- Facing between a welding torch's aluminium flange and a robot's wrist, to keep the two faces apart all round. It is not the electrical barrier, as steel screws pass through it.
- Datum: the torch's axis; angles run from the far side (0) over the top (90).
- Flange: 76 mm diameter, with a flat 34 mm from the axis at 180 degrees. Nothing may show beyond it.
- A centring ring of 39.98 mm passes through the middle.
- Six M4 screws on a 63 mm circle, at 35, 104, 132, 215, 232 and 325 degrees. They reach 7 mm beyond the flange, and the wrist needs at least 5.5 mm of that.
- A 6 mm dowel on the same circle, at 352 degrees.
- It must stay on the torch by itself until the torch is bolted up.
- 1,500 a year.

The piece is only squeezed, so a flat sheet material that doesn't creep away under the screws is enough: phenolic laminate, routed from sheet taped to the machine's plate. No tool is needed beyond the cutter.

The screws settle the thickness. At 1 mm, 6 mm of thread is left for the wrist.

The outline is 72 mm across with a flat at 32 mm, so it lies 2 mm inside the flange's rim and flat and no edge stands out to be chipped. That still leaves 2.25 mm of laminate outside each 4.5 mm screw hole. The bore of 40.5 mm clears the centring ring by about a quarter of a millimetre all round, because the ring has to locate in the wrist and not in this disc.

The dowel's hole is 5.9 mm, 0.1 mm tight. That grips the dowel and keeps the disc on the torch until the screws clamp it.

The part in build123d (millimetres):

```python
"""Insulating disc."""

import math
from typing import NamedTuple
from build123d import *

class Drilled(NamedTuple):
    """A hole: its mouth is sunk to `sink`; with a pitch it is tapped to its depth. It ends in a point, flat, or through."""
    d: float
    depth: float
    sink: float = 0
    pitch: float = 0
    end: str = "point"
    reamed: bool = False

    @property
    def core(self):
        return self.d - self.pitch

    @property
    def core_depth(self):
        return self.depth + 2 * self.pitch


def sin(angle):
    return math.sin(math.radians(angle))


def cos(angle):
    return math.cos(math.radians(angle))


def polar(radius, angle):
    return radius * cos(angle), radius * sin(angle)


PLATE_T = 9
WRIST_PCD, WRIST_ANGLES = 63, (35, 104, 132, 215, 232, 325)
WRIST_HOLE = Drilled(4.5, PLATE_T, end="through")
DOWEL_ANGLE = 352
DOWEL_D = 6
DISC_D, DISC_T, DISC_FLAT, DISC_BORE, DISC_DOWEL_D = 72, 1, 32, 40.5, DOWEL_D - 0.1
WRIST_SPOTS, DOWEL_SPOT = [polar(WRIST_PCD / 2, a) for a in WRIST_ANGLES], polar(WRIST_PCD / 2, DOWEL_ANGLE)


def disc_outline():
    with BuildSketch() as disc:
        Circle(DISC_D / 2)
        with Locations((-DISC_FLAT, 0)):
            Rectangle(DISC_D, DISC_D, align=(Align.MAX, Align.CENTER), mode=Mode.SUBTRACT)
    return disc.sketch


with BuildPart() as disc:
    extrude(disc_outline(), DISC_T)
    Hole(DISC_BORE / 2)
    with Locations(*WRIST_SPOTS):
        Hole(WRIST_HOLE.d / 2)
    with Locations(DOWEL_SPOT):
        Hole(DISC_DOWEL_D / 2)

result = disc.part
```
